A spraying drone stands on two of these, one each side; each joins two legs and a runner. Origin: floor under the craft's centre; x forward, z up. This one lies at −y.

- Hub sockets: upright 18.3 mm bores at x = ±166.3, y = −96, from z = 455 to 491. An M4 bolt crosses each level at z = 477, 60° from the x axis in front and 120° at the rear.
- Tank braces: clamps with 18 mm bores grip the legs at x = ±220, y = −143, z = 286. Their 3.2 mm pegs enter square to the leg, in its upright plane.
- The tank hangs between the legs; its top is at z = 396.
- Two foam sleeves, 34 mm across, 17 mm bore and 144 mm long, carry the runner on the floor, from x = ±111 to ±255.
- Hard landing: 196 N upward per leg.
- Stance: at least 420 mm between runners.
- 600 a year.

One 18 × 1.5 mm tube makes both legs and the runner, so there are no joints near the ground. 6061 is bent in temper T4, four times at R50, then aged to T6, drilled in a jig and powder coated.

Each leg drops straight from its socket and bends outward at z = 422, so the bend is finished above the tank's top. It then runs straight through the brace clamp to the floor. The runner lies at y = −236, which gives a 472 mm stance, with its axis 17 mm up so that the foam touches the ground. Its straight part is 510 mm long and ends where the sleeves do.

The floor pushes through the sleeves. The middle of each is 141 mm out from its leg's socket, so 196 N gives 28 N m, or 93 MPa on 296 mm³. That ignores the runner's help and is well under yield. The holes are 4.5 mm for the bolts and 3.4 mm for the pegs.

The model, in CadQuery:

```python
"""Skid."""

import math
import cadquery as cq

ARM_Z = 518
CLEAR = {3: 3.4, 4: 4.5}
CLAMP_H = 23
LEG_R, LEG_D, LEG_WALL, LEG_BEND = 192, 18, 1.5, 50
KNEE_Z, SKID_X, SKID_Y = 422, 327, 236
FOAM_D = 34
SOCKET_FLANGE = (28, 50, 4)
SOCKET_BOLT_Z = -18
BRACE_Z = 286
LEG_TOP = cq.Vector(LEG_R * math.cos(math.radians(30)), -LEG_R * math.sin(math.radians(30)), ARM_Z - CLAMP_H - SOCKET_FLANGE[2])
KNEE, FOOT = cq.Vector(LEG_TOP.x, LEG_TOP.y, KNEE_Z), cq.Vector(SKID_X, -SKID_Y, FOAM_D / 2)
LEG_WAY = (FOOT - KNEE).normalized()
TEE_POINT = KNEE + LEG_WAY * ((BRACE_Z - KNEE_Z) / LEG_WAY.z)
BRACE_WAY = cq.Vector(LEG_WAY.y, -LEG_WAY.x, 0).normalized()


def across(point):
    """The point's twin at the other end of the craft."""
    return cq.Vector(-point.x, point.y, point.z)


SKID_PATH = [LEG_TOP, KNEE, FOOT, across(FOOT), across(KNEE), across(LEG_TOP)]
SKID_HOLE = cq.Vector(LEG_TOP.x, LEG_TOP.y, ARM_Z - CLAMP_H + SOCKET_BOLT_Z)
SKID_HOLE_WAY = cq.Vector(math.sin(math.radians(30)), math.cos(math.radians(30)), 0)
PEG_HOLE_WAY = LEG_WAY.cross(BRACE_WAY)


def bent_tube(points, radius, d, wall):
    edges = []
    start = points[0]
    for before, corner, after in zip(points, points[1:], points[2:]):
        back = (before - corner).normalized()
        onward = (after - corner).normalized()
        reach = radius / math.tan(back.getAngle(onward) / 2)
        bend_start, bend_end = corner + back * reach, corner + onward * reach
        edges.append(cq.Edge.makeLine(start, bend_start))
        edges.append(cq.Edge.makeTangentArc(bend_start, back * -1, bend_end))
        start = bend_end
    edges.append(cq.Edge.makeLine(start, points[-1]))
    path = cq.Wire.assembleEdges(edges)
    return (
        cq.Workplane(cq.Plane(origin=points[0], normal=points[1] - points[0]))
        .circle(d / 2)
        .circle(d / 2 - wall)
        .sweep(path)
    )


skid = bent_tube(SKID_PATH, LEG_BEND, LEG_D, LEG_WALL)
for d, point, way in ((4, SKID_HOLE, SKID_HOLE_WAY), (3, TEE_POINT, PEG_HOLE_WAY)):
    hole = (
        cq.Workplane(cq.Plane(origin=point, normal=way))
        .circle(CLEAR[d] / 2)
        .extrude(LEG_D / 2 + 1, both=True)
    )
    skid = skid.cut(hole).cut(hole.mirror("YZ"))

result = skid
```
